- Where: on the inner face of each sliding glass door of a balance. It fastens the outer knob and stops the door when it is fully open.
- Glass: 3 mm thick, with a 5.5 mm hole. Nothing hard may bear on it.
- Knob: M5 × 0.8 internal thread, 10.5 mm deep from the outer face of the glass.
- Stop: a fixed edge, at most 1.8 mm clear of the inner face of the glass, the door's play in its track included. The door may be pushed against it by hand with 10 N.
- Inside the chamber it should take up no more than 8 mm from the glass, and have nothing that catches vessels or sleeves.
- Fitted once, by hand. Wiped with water or 70% ethanol.
- 9,000 a year, for three doors on each balance.

Metal on glass starts cracks, so the screw is plastic. PA6 is tough enough for a small thread and for the knocks at the stop, and it stands the cleaning.

The shank is M5 and 13 mm long. Past the glass, 10 mm of it enter the knob's 10.5 mm thread, so head and knob clamp the glass before the tip can touch bottom. In the 5.5 mm hole it has 0.25 mm of air all round.

The head is 8.5 mm across and stands 6 mm into the chamber. The fixed edge starts at most 1.8 mm from the glass, so the head overlaps it by at least 4.2 mm. The head tapers toward a well-rounded end, which nothing catches on.

A core 2 to 2.4 mm across runs from the tip into the head. It leaves 1.3 mm of wall at the tip, thread included, and thins the head, so they cool more evenly and sink less. The thread is formed in a sleeve that unscrews.

CAD program (CadQuery, mm):

```python
"""Knob screw."""

import cadquery as cq

GLASS = 3
STUD_D = 8.5
STUD_H = 6
STUD_L = GLASS + 10  # M5

profile = (
    cq.Sketch()
    .polygon(
        [
            (1.2, -STUD_L),
            (2.5, -STUD_L),
            (2.5, 0),
            (STUD_D / 2, 0),
            (STUD_D / 2 - 0.05, 2),
            (STUD_D / 2 - 0.8, STUD_H),
            (0, STUD_H),
            (0, STUD_H - 2),
            (1, STUD_H - 2),
            (1.2, -STUD_L),
        ]
    )
    .vertices(cq.selectors.NearestToPointSelector((STUD_D / 2 - 0.8, STUD_H, 0)))
    .fillet(2.5)
    .reset()
)

screw = cq.Workplane("XZ").placeSketch(profile).revolve(360, (0, 0, 0), (0, 1, 0))

result = screw
```
